- Takes the thrust of a track's tensioning bolt inside a welded track frame. One design serves the left and right frames.
- Datum: the bolt's axis, which runs along the track.
- The bolt is M20. Its 37 mm washer presses on one face with up to 14.3 kN, when the machine drives at full pull with its sprockets leading.
- Frame plates stand on both sides, 68.7 mm from the axis. The frame's top is 86.6 mm above it, and meets the outer plate in a bend of 6.5 mm inside radius.
- Four slide rails, 25.4 wide and 9.5 thick, butt against the washer's face, in the corners beside the frame plates, centred 25.8 mm above and below the axis.
- A turning roller reaches up to 46 mm below the axis.
- Mud and water get in.
- 300 a year.

This is a short, thick beam between the two frame plates. Treated as simply supported, it sees 14,300 x 137.4 / 4 = 491 N m. The weakest section runs through the 21 mm bolt hole and leaves 96.6 mm of height, so 12.7 mm plate gives 189 MPa. In 9.5 mm plate it would be about 338 MPa, close to the yield of S355, so I stay with 12.7 mm.

The blank is laser-cut flat, with no bend. It fills the frame's width and reaches the top, so it can be welded on three sides. Its lower edge stops 31 mm below the axis, 15 mm clear of the roller.

Both top corners are cut off by 8.5 mm. Only one of them meets the bend, but cutting both makes the piece symmetric, and it fits either frame.

The part in CadQuery (millimetres):

```python
"""Bulkhead. y is the height above the ground, so the bolt's axis lies at x = 0, y = AXLE_Z; z = 0 is the washer's face."""

import cadquery as cq

CLEAR = {3: 3.4, 4: 4.5, 5: 5.5, 6: 6.6, 8: 9, 10: 11, 12: 13.5, 16: 17, 20: 21}
HULL_W = 405
PAD_T = 15.875
TRACK_W = 160
TRACK_X = 750 / 2 - TRACK_W / 2
AXLE_Z = 181
INNER_T, OUTER_T, OUTER_R = 7.94, 6.35, 6.5
INNER_X = HULL_W / 2 + PAD_T
FRAME_X = INNER_X + INNER_T
FRAME_IN = 2 * (TRACK_X - FRAME_X)
FRAME_TOP = 274
BULKHEAD_T = 12.7
BULKHEAD_LOW = 150


def bulkhead_outline(low):
    half, top, cut = FRAME_IN / 2, FRAME_TOP - OUTER_T, OUTER_R + 2
    points = [(half, low), (half, top - cut), (half - cut, top)]
    return points + [(-x, y) for x, y in points[::-1]]


result = (
    cq.Workplane("XY")
    .polyline(bulkhead_outline(BULKHEAD_LOW))
    .close()
    .extrude(BULKHEAD_T)
    .faces(">Z")
    .workplane(origin=(0, AXLE_Z, 0))
    .hole(CLEAR[20])
)
```
